Behind this door in a humanoid robot's back lies its battery, under a metal guard that takes blows. Datum: middle of the waist flange, x forward, y left, z up.

- Doorway in the back shell: 210 mm wide, 138 high, centred at z 110, with its corners cut off. The door continues the trunk's curved back.
- Guard: its rear face is at x −69, with ribs out to x −80. M4 clearance holes at (y ±96, z 70 and 150) lead on into the frame; M3 clearance holes at (y ±96, z 110) can be reached from the guard's front.
- Door and guard should come away as one when the battery is changed.
- The battery's panel, 58 × 28 mm with round ends, faces backward at x −76, z 110. Its key and charging socket must be usable with the door shut.
- Load: handling only. 50 a year.

Since the guard takes the blows, the door is only a skin: 2.5 mm of the trunk's own curve, with a gap of 0.5 to 0.8 mm to the doorway. PA12 printed from powder is tough enough to be taken off and put down often, and it needs no mould. It is painted like the shells beside it.

Six 14 mm bosses reach in to the guard. Four have wells for long M4 screws, which clamp door and guard to the frame together. The heads bear on 2.5 mm floors deep inside, so nothing stands out of the back. The middle two have 2.4 mm pilot holes for thread-forming screws driven from the guard's side. These stay in when the M4 screws come out, so both lift off as one.

A window 60 × 30 mm gives 1 mm of play round the battery's panel and leaves key and socket free.

CAD program (build123d, mm):

```python
"""Battery door. Comes off in one with the battery's guard; its window leaves the on/off key and the charging socket free."""

import math
from functools import cache
from build123d import *

LEFT, RIGHT = 1, -1
X, Y, Z = Vector(1, 0, 0), Vector(0, 1, 0), Vector(0, 0, 1)
CLEAR = {2: 2.4, 3: 3.4, 4: 4.5, 5: 5.5, 6: 6.6}
COUNTERBORE = {2: 4.4, 3: 6, 4: 8, 5: 9.5, 6: 11}
SIDE_PLATE_Y, SIDE_PLATE, TORSO_HALF = 92, 8, 50
BATTERY_SCREWS_Z = (70, 150)
BATTERY_BACK = -64
BATTERY_Z = 110
GUARD = 3
GRIP = 2
WALL = 2.5
TORSO_ROWS = [
    (-116, -90, 102, -111, 111, 3), (-50, -91, 104, -114, 114, 3), (0, -92, 106, -118, 118, (3, 2.8)), (75, -100, 108, -129.5, 129.5, (3.1, 2.7)),
    (135, -108, 110, -138.5, 138.5, (3.2, 2.8)), (195, -113, 117, -144.5, 144.5, (3.3, 3)), (245, -110, 106, -145, 145, 3.4),
    (285, -96, 88, -145, 145, 3.5), (310, -77, 67, -142, 142, 3.3),
    (324, -66, 57, -126, 126, 2.8), (333, -60, 52, -96, 96, 2.4), (344, -57, 49, -64, 64, 2.2), (358, -56, 48, -49, 49, 2.2),
]


def polar(radius, degrees):
    return radius * math.cos(math.radians(degrees)), radius * math.sin(math.radians(degrees))


def spot(at, way, toward=None):
    """A place whose z points along way, and whose -y points toward."""
    return (Plane(at, z_dir=way) if toward is None else Plane(at, x_dir=way.cross(toward), z_dir=way)).location


def anticlockwise(corners):
    area = sum(a[0] * b[1] - a[1] * b[0] for a, b in zip(corners, [*corners[1:], corners[0]]))
    return list(corners) if area >= 0 else list(corners)[::-1]


def outline(corners):
    """The face inside a belt laid round corners (u, v) and circles (u, v, radius); a negative radius is a hollow."""
    circles = [(Vector(c[0], c[1]), c[2] if len(c) > 2 else 0) for c in anticlockwise(corners)]
    if len(circles) == 1:
        return Face(Wire([Edge.make_circle(circles[0][1], Plane(circles[0][0]))]))
    runs, edges = [], []
    for (a, ra), (b, rb) in zip(circles, circles[1:] + circles[:1]):
        out = (b - a).normalized().rotate(Axis.Z, -math.degrees(math.acos((ra - rb) / (b - a).length)))
        runs.append((a + out * ra, b + out * rb))
    for (start, end), (following, _) in zip(runs, runs[1:] + runs[:1]):
        edges.append(Edge.make_line(start, end))
        if (following - end).length > 1e-6:
            edges.append(Edge.make_tangent_arc(end, end - start, following))
    return Face(Wire(edges))


def filleted(points, radius=0):
    """The corners of a polygon, rounded; a third number is a corner's own radius."""
    points, corners = anticlockwise(points), []
    for k, point in enumerate(points):
        before, here, after = (Vector(*p[:2]) for p in (points[k - 1], point, points[(k + 1) % len(points)]))
        r, a, b = point[2] if len(point) > 2 else radius, (before - here).normalized(), (after - here).normalized()
        centre = here + (a + b) * (r / abs(a.cross(b).Z))
        corners.append((centre.X, centre.Y, math.copysign(r, b.cross(a).Z)))
    return corners


def both_ways(half):
    """The whole of an outline that is symmetric about u = 0."""
    return [*half, *[(-c[0], *c[1:]) for c in half[::-1] if c[0]]]


def prism(axis, start, end, corners):
    """An outline in (y, z), (x, z) or (x, y), extruded along "x", "y" or "z"."""
    plane, way = {"x": (Plane.YZ, X), "y": (Plane.XZ, Y), "z": (Plane.XY, Z)}[axis]
    return Solid.extrude(Pos(way * start) * (plane * outline(corners)), way * (end - start))


def pocket(axis, start, end, corners):
    add(prism(axis, start, end, corners), mode=Mode.SUBTRACT)


def trim(axis, start, end, corners):
    add(prism(axis, start, end, corners), mode=Mode.INTERSECT)


def posts(diameter, height, spots, mode=Mode.ADD):
    with Locations(*spots):
        Cylinder(diameter / 2, height, align=(Align.CENTER, Align.CENTER, Align.MIN), mode=mode)


def raised(spots, height):
    return [s * Pos(0, 0, height) for s in spots]


def eased(rows, count):
    """Rows at even steps, on curves that pass through the given ones and never overshoot them."""
    steps = [math.hypot(*sorted(abs(v - u) for u, v in zip(a[:6], b[:6]))[-3:]) for a, b in zip(rows, rows[1:])]
    rates = [[(v - u) / h for u, v in zip(a, b)] for a, b, h in zip(rows, rows[1:], steps)]
    slopes = [rates[0], *([2 * p * q / (p + q) if p * q > 0 else 0 for p, q in zip(a, b)] for a, b in zip(rates, rates[1:])), rates[-1]]
    out = []
    for i in range(count):
        s, k = i * sum(steps) / (count - 1), 0
        while k < len(steps) - 1 and s > steps[k]:
            s, k = s - steps[k], k + 1
        t, h = s / steps[k], steps[k]
        out.append([(1 + 2 * t) * (1 - t) ** 2 * a + t * (1 - t) ** 2 * h * p + t * t * (3 - 2 * t) * b + t * t * (t - 1) * h * q
                    for a, b, p, q in zip(rows[k], rows[k + 1], slopes[k], slopes[k + 1])])
    return out


@cache
def lofted(rows, under):
    rows = [r if len(r) == 7 else (r[3], r[0], r[4], r[0], r[1], r[2], r[5]) for r in rows]
    rows = [(*r[:6], *(r[6] if isinstance(r[6], tuple) else (r[6], r[6]))) for r in rows]
    around, net, wires = 28, [], []
    for y0, z0, y1, z1, x0, x1, *full in eased(rows, 2 * len(rows)):
        ways = [polar(1, 225 + 360 * k / around) for k in range(around)]
        rim = [Vector(c, s) * (abs(c) ** n + abs(s) ** n) ** (-1 / n) for c, s in ways for n in [full[c > 0]]]
        net.append([Vector(x0 + x1 + (x1 - x0) * p.X, y0 + y1 + (y1 - y0) * p.Y, z0 + z1 + (z1 - z0) * p.Y) / 2 for p in rim])
    for i, loop in enumerate(net):
        square, points = (loop[7] - loop[0]).cross(loop[14] - loop[0]).normalized(), []
        for k, p in enumerate(loop):
            across, along = loop[(k + 1) % around] - loop[k - 1], net[min(i + 1, len(net) - 1)][k] - net[max(i - 1, 0)][k]
            level, normal = square.cross(across).normalized(), along.cross(across).normalized()
            lean = normal.dot(level)
            flat = i in (0, len(net) - 1) or rows[0][1] != rows[0][3]  # end sections and fanned ones stay in their planes
            points.append(p + (level / max(abs(lean), 0.5) if flat else normal * math.copysign(1, lean)) * under)
        wires.append(Wire([Edge.make_spline(points, periodic=True, parameters=list(range(around + 1)))]))
    return Solid.make_loft(wires)


def skin(rows, under=0.0):
    """The smooth solid lofted through the rows, or the one that lies so far under its surface."""
    return lofted(tuple(rows), under)


def hollow_skin(rows, boss_d=0, bosses=()):
    """A shell of even wall, with bosses that rise from their spots to the wall."""
    with BuildPart(mode=Mode.PRIVATE) as room:
        add(skin(rows, WALL))
        if bosses:
            posts(boss_d, 150, bosses, Mode.SUBTRACT)
    return skin(rows).cut(room.part)


GUARD_X = BATTERY_BACK - GRIP
DOOR_SPOTS, GUARD_SPOTS = ([spot((GUARD_X - GUARD, side * (SIDE_PLATE_Y + SIDE_PLATE / 2), z), -X) for side in (LEFT, RIGHT) for z in heights]
                           for heights in (BATTERY_SCREWS_Z, [BATTERY_Z]))


def door_line(gap=0.0):
    return filleted(both_ways([(83, 41 + gap), (105 - gap, 57), (105 - gap, 163), (83, 179 - gap)]), 6)


def battery_panel(play=0.0):
    return [(y, BATTERY_Z, 14 + play) for y in (-15, 15)]


def screw_wells(spots, thread=3):
    """A well down each boss, with a floor of one wall for the screw's head."""
    posts(CLEAR[thread], WALL, spots, Mode.SUBTRACT)
    posts(COUNTERBORE[thread] + 0.5, 150, raised(spots, WALL), Mode.SUBTRACT)


def pilots(spots, diameter=2.4, depth=11):
    """Blind holes for thread-forming screws."""
    posts(diameter, depth, spots, Mode.SUBTRACT)


with BuildPart() as door:
    add(hollow_skin(TORSO_ROWS, 14, [*DOOR_SPOTS, *GUARD_SPOTS]))
    trim("x", -150, -TORSO_HALF, door_line(0.8))
    screw_wells(DOOR_SPOTS, 4)
    pilots(GUARD_SPOTS)
    pocket("x", -150, -90, battery_panel(1))

result = door.part
```
